In the waist of a palletizing robot, five cables must rise through the middle of a greased gear room without touching grease or turning parts. Measured upwards from the floor of its seat in the fixed base, the part stands in a 60 mm bore 18 mm deep, passes a standing 62 mm hole and then a gear sleeve with a 66 mm bore that turns at up to 740 rpm, and meets the lip of a 60 mm shaft seal between 183 and 192 mm, where the turret swings 160° each way; the turret's neck ends at 197 mm. The cables need a clear circle of 48 mm inside plastic liners 2 mm thick in both mouths, and 300 are needed a year.

The part stands still while gear and seal turn round it, so it needs a true outside, a smooth bore and a firm foot. I turn it from a sawn length of S355 tube, which leaves little to bore out.

The outside is 60.08 mm. That is a press fit of 0.08 in the 60 mm seat, so it needs no screws, and the fit closes the grease room at the foot. The same diameter runs on to the seal and leaves about 3 mm all round inside the turning sleeve.

Two liners of 2 mm round a 48 mm circle give a bore of 52 mm, and so a wall of 4 mm. At 200 mm long, the tube ends 3 mm above the turret's neck, so the upper liner's collar rests on the tube and not on the turning casting.

The top edge is shaped for the seal. The turret comes down over it with the seal already in place, lip first, and a plain 0.8 mm chamfer would narrow the end only to 58.5 mm. A 60 mm seal asks for 56 mm, so such an edge could catch and cut the lip. I therefore taper the outside from 60.08 to 56 mm over the top 6 mm, which begins 2 mm above the seal. Inside the taper, a flat rim 1.2 mm wide is left for the upper liner's collar.

CAD program (FreeCAD, mm):

```python
"""Cable tube, upright as it stands in the robot; z counts from the robot's floor, and the floor of the tube's seat lies at z = 122."""

import FreeCAD as App
import Part
from FreeCAD import Vector

LEAD = 0.8  # lead-in of seats and spigots
WEB_1_Z = 120
TUBE_D, TUBE_BORE, TUBE_TOP = 60, 52, 322
TUBE_TAPER = (56, 6)  # leads the seal's lip on: diameter at the top, and length


def spun(profile):
    """A profile of (diameter, z) turned about Z."""
    points = [Vector(d / 2, 0, z) for d, z in profile]
    face = Part.Face(Part.makePolygon([*points, points[0]]))
    return face.revolve(Vector(0, 0, 0), Vector(0, 0, 1), 360)


def make_cable_tube():
    foot = WEB_1_Z + 2
    outside_d = TUBE_D + 0.08
    # the foot keeps its lead-in; the taper takes the place of the one at the top
    outside = [
        (outside_d - 2 * LEAD, foot),
        (outside_d, foot + LEAD),
        (outside_d, TUBE_TOP - TUBE_TAPER[1]),
        (TUBE_TAPER[0], TUBE_TOP),
    ]
    bore = [
        (TUBE_BORE + 2 * LEAD, foot),
        (TUBE_BORE, foot + LEAD),
        (TUBE_BORE, TUBE_TOP - LEAD),
        (TUBE_BORE + 2 * LEAD, TUBE_TOP),
    ]
    return spun([*outside, *bore[::-1]])


result = make_cable_tube()
Part.show(result)
```
